Three of these carry a position sensor's housing, about 0.3 kg and 335 mm long, on the flat front of an air cylinder, and must pull it firmly against that face yet let it come off without access from the front. Each is fixed by one countersunk M3 screw into a slot nut, and the screw's axis on the cylinder's face is the datum. The housing's back touches the face, leaving 3.3 mm of depth for the fixing in a groove along its length; it can be lifted by 1.4 mm when hung, and an M3 set screw in it presses upward from below, 2.5 mm in front of the face. With 1,000 drives a year, 3,000 are needed.

What draws the housing in is a slope, and a slope along the whole piece is easiest as a small profile: 6063-T6, sawn into 16 mm lengths, with one hole drilled and countersunk.

The section is a plate 3 mm thick and 8 mm high, with a lip that rises 1 mm at its outer top edge. The lip's inner side slopes at 45°. When the set screw presses on the hook's underside, it forces the housing down, and the slope turns that into a pull toward the cylinder. For that, only the slope may bear. The flats of the housing's groove lie 8.4 and 9.4 mm above the hook's underside; if the hook filled the groove, then within the profiles' tolerances the housing could land on the plate's flat top or on the lip's top before the slope has drawn it home. So both lie 0.4 mm lower, at 8 and 9 mm. At 45° the housing sinks as far as it is drawn in, so this gap takes up 0.4 mm of error between the two profiles. To take the housing off, the screw is backed out and the housing lifted by 0.6 mm, which clears the lip.

The countersink is 6.8 mm wide and 1.8 mm deep, so the screw's head ends level with the plate and the housing slides past it.

CAD program (build123d, mm):

```python
"""Encoder hook. x runs along the cylinder, z up, and -y away from its face.
The brief's datum, the screw's axis on that face, lies at (0, -22, 15)."""

from build123d import *

BARREL_W = 44
GROOVE_Z = 15
ENCODER_BACK = -BARREL_W / 2
HOOK_L = 16
HOOK_T = 3
HOOK_H = 8.4  # from the hook's underside to the lower flat of the housing's groove
HOOK_GAP = 0.4  # from the hook's flats up to the groove's, so that only the slope bears
HOOK_RISE = 1
HOOK_HOLE = 3.2
HOOK_SINK_D = 6.8


def outline(points):
    """A face through (u, v) corners; a third number rounds that corner."""
    with BuildSketch() as sketch:
        with BuildLine():
            Polyline(*[p[:2] for p in points], close=True)
        make_face()
        for u, v, *radius in points:
            if radius:
                fillet(sketch.vertices().sort_by_distance((u, v, 0))[0], radius[0])
    face = sketch.face()
    return face if face.normal_at().Z > 0 else -face


def facing(point, way):
    """The place whose z axis points that way."""
    return Location(Plane(origin=point, x_dir=(0, 1, 0) if way[0] else (1, 0, 0), z_dir=way))


def hook_section(play=0.0, drop=0.0, gap=0.0):
    """The bracket on which the encoder hangs: the slope of its lip draws the housing against the barrel.
    The gap lowers both flats and leaves the slope on its line."""
    tip, top = ENCODER_BACK - HOOK_T, GROOVE_Z + HOOK_H / 2
    return outline([(ENCODER_BACK, top - HOOK_H - drop), (ENCODER_BACK, top - gap), (tip + 0.4 + HOOK_RISE + gap, top - gap),
                    (tip + 0.4 + gap, top + HOOK_RISE - gap), (tip - play, top + HOOK_RISE - gap), (tip - play, top - HOOK_H - drop)])


with BuildPart() as hook:
    extrude(Plane.YZ * hook_section(gap=HOOK_GAP), HOOK_L / 2, both=True)
    with Locations(facing((0, ENCODER_BACK - HOOK_T, GROOVE_Z), (0, -1, 0))):
        CounterSinkHole(HOOK_HOLE / 2, HOOK_SINK_D / 2, counter_sink_angle=90)

result = hook.part
```
